This jaw carries one finger of a pneumatic swing gripper. Datum: its pivot, with the jaw parallel to the gripper's axis; "ahead" is toward the tip, "inward" toward the other jaw.
- Pivot: fixed 6 mm dowel between walls 16 mm apart, greased in service.
- Drive: a roller, 8 mm across and 8.8 long, moves on a straight line 10 mm inward, from 13.2 behind to 9.8 ahead. The jaw must turn from 2° past parallel to at least 90° open.
- The roller sits in a fork: cheeks 9 mm apart, 15.8 over all, reaching 4.5 mm outward of the roller's centre. A bridge joins both jaws' forks into one yoke. It lies 0.5 to 5.5 mm behind the roller's centre, and its side is 21.3 mm inward of the pivot at the front, 19.5 at the rear. A screw head stands 5 mm ahead of the bridge, 20.75 mm inward of the pivot.
- Finger: on a flat face 7 mm outward, with M6 screws 25 and 47 mm ahead that reach 11.9 mm in. Each has a 9 × 4 centring sleeve, half in the jaw.
- Load at 8 bar: 1,030 N from the roller; 161 N from the work, 89.5 mm ahead.
- 2,000 a year.

The roller's 1,030 N on about 8 mm of contact makes some 1,080 MPa, so contact picks the material. I mill 16MnCr5 flat bar, then case-harden and grind hub and slot. Bending is mild: about 30 MPa across the pivot bore of the 14 × 15.9 section.

A straight slot, 8 mm wide, turns the roller's travel into swing. It slants 16° to the jaw, and its centre line passes 6.5 mm from the pivot, which gives 92.7° in all. The outer wall takes the grip, and an inner horn opens the jaw. The slotted part is thinned to 8.7 mm to run between the cheeks. It starts 5.1 mm from the pivot, which leaves 0.4 mm to the fork.

The bore is 6.04 mm for running play. A slanted 2 mm hole brings grease to it from the outer face, clear of the loaded side. The M6 threads run right through, below sleeve seats 2.2 mm deep.

The model, in build123d:

```python
"""Jaw. Origin on the pivot, at mid thickness; the tip points to -x, the outer face to +y.

PIVOT_X, PIVOT_Y, PIN_X and PIN_Y are measured from the gripper's front face and axis instead.
"""

import math
from build123d import *

SLOT_W = 16
PIVOT_X = 18
PIVOT_Y = 25
PIVOT_D = 6
LEAD_IN = 0.3  # chamfer at the mouths of holes
DRILL_POINT = 140
M6 = 6
PIN_X, PIN_Y = 31.2, 15  # the roller pins at the shut stop
ROLLER_D = 8
TRACK_OFFSET = 6.5  # how far the slot's middle passes from the pivot
EYE_R = 4.5
FORK_W = 9
RUN_PLAY = 0.04  # of the jaw's bore over the size of its pivot
OVERCLOSE = 2  # at the shut stop the jaws stand so far past parallel


def track_angle(travel):
    """Degrees between a jaw's slot and the cylinder's axis when the piston has gone so far from its shut stop."""
    inward, ahead = PIVOT_Y - PIN_Y, PIVOT_X - PIN_X + travel
    return math.degrees(math.atan2(ahead, inward) + math.acos(TRACK_OFFSET / math.hypot(inward, ahead)))


SLANT = track_angle(0) + OVERCLOSE  # of the slot in the jaw
NEAREST = math.sqrt((PIVOT_Y - PIN_Y) ** 2 - TRACK_OFFSET**2)  # the roller along the slot, at mid stroke
JAW_W, JAW_T, JAW_REACH = 14, SLOT_W - 0.1, 53.5
HEEL_X, HEEL_R = 9, 5
TONGUE_T, STEP_R = FORK_W - 0.3, 0.5  # the slotted part of the jaw runs between the yoke's cheeks
STEP = PIVOT_Y - PIN_Y - EYE_R - 0.4  # from the pivot to where the tongue begins
TRACK_END, TRACK_MOUTH = NEAREST - 0.4, 0.5  # middle of the slot's round end, and the radius of its lead-in
PRONG_L = 18  # the slot's outer wall, which takes the grip
HORN_R, HORN_Y, BACK_R, NECK_X, NECK_R = 20.3, 17.7, 8, 10.5, 6  # its inner wall, which opens the jaw
GREASE_X, GREASE_D = 13, 2
GREASE_SLANT, GREASE_DEPTH = 55, 14  # it leads to the unloaded side of the pivot
SCREW_XS = (25, 47)  # from the pivot
SLEEVE_D = 9
SLEEVE_SEAT = 2.2
SLEEVE_SLIP = SLEEVE_D + 0.05  # their seats in jaw and finger, which part by hand
SIDES = (1, -1)


def point_length(d):
    return d / 2 / math.tan(math.radians(DRILL_POINT / 2))


def turned(points, arc=360):
    """A solid of revolution about z through (radius, z) points."""
    with BuildPart(mode=Mode.PRIVATE) as solid:
        with BuildSketch(Plane.XZ):
            Polygon(*points, align=None)
        revolve(axis=Axis.Z, revolution_arc=arc)
    return solid.part


def hole(*steps, mouth=0.0, point=False):
    """The room of a stepped hole, down from z = 0: (diameter, depth) of each step, a chamfered mouth, a drill's point."""
    first = steps[0][0] / 2
    points, top = [(0, 0), (first + mouth, 0)], mouth
    for d, depth in steps:
        points += [(d / 2, -top)] * bool(top) + [(d / 2, -depth)]
        top = depth
    return turned(points + [(0, -top - point * point_length(steps[-1][0]))])


def both_faces(thickness):
    """The upper and the lower face of a piece that lies about z = 0, each looking outward."""
    return [Plane((0, 0, side * thickness / 2), (1, 0, 0), (0, 0, side)) for side in SIDES]


def on_track(along, off=TRACK_OFFSET):
    """A point of the jaw: so far along its slot toward the mouth, and so far from the pivot."""
    return Vector(along, -off).rotate(Axis.Z, -SLANT)


TRACK_WALLS = (TRACK_OFFSET - ROLLER_D / 2, TRACK_OFFSET + ROLLER_D / 2)
TRACK_TIPS = (on_track(PRONG_L, TRACK_WALLS[0]), on_track(math.sqrt(HORN_R**2 - TRACK_WALLS[1] ** 2), TRACK_WALLS[1]))
INWARD = on_track(NEAREST).normalized()  # from the pivot to the roller at mid stroke, square to the step


def jaw_outline():
    """The jaw seen along its pivot, before the slot is cut."""
    half = JAW_W / 2
    heel, prong = Vector(HEEL_X, half - HEEL_R), on_track(PRONG_L, 0)
    tangent = heel + (prong - heel).normalized().rotate(Axis.Z, math.degrees(math.acos(HEEL_R / (prong - heel).length))) * HEEL_R
    crown, back, neck = Vector(math.sqrt(HORN_R**2 - HORN_Y**2), -HORN_Y), Vector(HORN_Y - half - NECK_X, -HORN_Y), Vector(-NECK_X, -half)
    with BuildSketch(mode=Mode.PRIVATE) as outline:
        with BuildLine():
            Polyline(crown, back, neck, (-JAW_REACH, -half), (-JAW_REACH, half), (HEEL_X, half))
            RadiusArc((HEEL_X, half), tangent, HEEL_R)
            Polyline(tangent, prong, *TRACK_TIPS)
            RadiusArc(TRACK_TIPS[1], crown, HORN_R)
        make_face()
        fillet(outline.vertices().sort_by_distance(back)[0], BACK_R)
        fillet(outline.vertices().sort_by_distance(neck)[0], NECK_R)
    return outline.sketch


def slotted_outline():
    blank = jaw_outline()
    with BuildSketch(mode=Mode.PRIVATE) as outline:
        add(blank)
        with Locations(on_track(TRACK_END + PRONG_L / 2)):
            SlotCenterToCenter(PRONG_L, ROLLER_D, rotation=-SLANT, mode=Mode.SUBTRACT)
        fillet([outline.vertices().sort_by_distance(tip)[0] for tip in TRACK_TIPS], TRACK_MOUTH)
    return outline.sketch


outline = slotted_outline()
outer = Plane((0, JAW_W / 2, 0), (1, 0, 0), (0, 1, 0))
seat = hole((SLEEVE_SLIP, SLEEVE_SEAT), (M6, JAW_W), mouth=LEAD_IN)
pivot = hole((PIVOT_D + RUN_PLAY, JAW_T / 2), mouth=LEAD_IN)
with BuildPart() as jaw:
    extrude(outline, amount=JAW_T / 2, both=True)
    with BuildSketch(Plane(INWARD * STEP, x_dir=INWARD, z_dir=INWARD.rotate(Axis.Z, -90))):  # room for the yoke's cheeks
        with Locations(*[(HORN_R / 2, side * (TONGUE_T + JAW_T) / 2) for side in SIDES]):
            RectangleRounded(HORN_R, JAW_T, STEP_R)
    extrude(amount=HORN_R, both=True, mode=Mode.SUBTRACT)
    flanks = jaw.faces().sort_by(Axis.Z)
    chamfer(flanks[0].edges() + flanks[-1].edges(), LEAD_IN)
    with Locations(*both_faces(JAW_T)):
        add(pivot, mode=Mode.SUBTRACT)
    with Locations(outer):
        with Locations(*[(-x, 0) for x in SCREW_XS]):
            add(seat, mode=Mode.SUBTRACT)
        with Locations(Pos(-GREASE_X, 0) * Rot(0, -GREASE_SLANT, 0)):
            Cylinder(GREASE_D / 2, 2 * GREASE_DEPTH, mode=Mode.SUBTRACT)

result = jaw.part
```
